- A robot's forearm rolls ±165° at up to 430°/s, and four 6 mm motor leads must follow it. Each lead is wound as a flat spiral in its own chamber; the four chambers are stacked on the roll axis. This part is one chamber.
- In the middle: a reel, 54 mm across, that turns with the forearm and grips the lead's inner end.
- Lead: 680 mm between grips, outer turn at 75 mm radius. It arrives from below, along a vertical line 75 mm left of the axis, and must be held there without a clip.
- Stack: at most 40 mm deep for all four; a stand, whose plate shuts the last chamber, clamps it with three M4 screws on a 165 mm circle, at 60°, 180° and 300° from the left.
- The lead rubs on the walls through millions of cycles.
- 1,600 a year.

Four chambers in 40 mm leave 10 mm each. I make the dish 8 mm high with a 1.5 mm floor, so a 6 mm lead has 0.5 mm of play and can't climb over itself. There is no lid, because the floor of the next dish closes it, and the stand's plate closes the last.

The chamber's radius is 78 mm, which puts the lead's centre at 75 when it lies against the wall. A 52 mm entry runs in on the tangent. Its upper 32 mm are open to the chamber; over the lower 20 mm, where the lead comes in, it has a wall on both sides. There it is 5.55 mm wide at the floor and 5.8 at the mouth, so it pinches the lead over those 20 mm and no clip is needed. The centre hole is 56 mm, 1 mm clear of the reel all round.

PA6 slides well against cable jackets, and 1,600 a year pays for a small mould. All walls have 1° of draft, and the rim is 1.7 to 1.9 mm thick. Three 9 mm bosses on the rim take the M4 screws.

The model, in CadQuery:

```python
"""Lead dish. A floor and a rim, with an entry that runs in on a tangent; the floor of the next dish, or the stand, shuts it.

The origin is on the roll axis, under the floor: x runs to the left, y down, and z toward the open side."""

import math
import cadquery as cq

CLEAR = {3: 3.4, 4: 4.5, 5: 5.5, 6: 6.6, 8: 9, 10: 11, 12: 13.5, 16: 18}


def spaced(count, first=0):
    return [first + 360 * k / count for k in range(count)]


def bolt_circle(d, angles):
    return [(d / 2 * math.cos(math.radians(a)), d / 2 * math.sin(math.radians(a))) for a in angles]


LEAD_D = 6
LEAD_SQUEEZE = 0.5
COIL_R = 75
COIL_PITCH = 8
DISH_FLOOR, DISH_WALL, DISH_DRAFT, CHAMBER_R, ENTRY_L = 1.5, 2, 1, COIL_R + LEAD_D / 2, 52
DRUM_BOLTS = bolt_circle(165, spaced(3, 60))
DRUM_BOSS = 9
REEL_D = 54


def round_with_entry(r, width, length):
    """A disc with a straight entry along its tangent at +x."""
    return cq.Sketch().circle(r).push([(r - width / 2, length / 2)]).rect(width, length).reset()


entry_w, wider = LEAD_D - LEAD_SQUEEZE, COIL_PITCH * math.tan(math.radians(DISH_DRAFT))

rim = (
    round_with_entry(CHAMBER_R + DISH_WALL, entry_w + 2 * DISH_WALL, ENTRY_L)
    .push(DRUM_BOLTS)
    .circle(DRUM_BOSS / 2)
    .reset()
    .clean()
    .vertices()
    .filter(lambda corner: abs(corner.Center().y) > 1)
    .fillet(1)
    .reset()
)
chamber = (
    round_with_entry(CHAMBER_R + wider, entry_w + 2 * wider, ENTRY_L + DISH_WALL)
    .clean()
    .vertices()
    .filter(lambda corner: 1 < corner.Center().y < ENTRY_L)
    .fillet(0.5)
    .reset()
)

dish = (
    cq.Workplane("XY")
    .placeSketch(rim)
    .extrude(COIL_PITCH, taper=DISH_DRAFT)
)
dish = (
    dish.copyWorkplane(cq.Workplane("XY", origin=(0, 0, COIL_PITCH)))
    .placeSketch(chamber)
    .cutBlind(-(COIL_PITCH - DISH_FLOOR), taper=DISH_DRAFT)
)

bolt_holes = (
    cq.Workplane("XY")
    .pushPoints(DRUM_BOLTS)
    .circle(CLEAR[4] / 2)
    .extrude(COIL_PITCH, taper=-DISH_DRAFT)
)
reel_hole = cq.Workplane("XY").circle(REEL_D / 2 + 1).extrude(COIL_PITCH, taper=-DISH_DRAFT)

result = dish.cut(bolt_holes).cut(reel_hole)
```
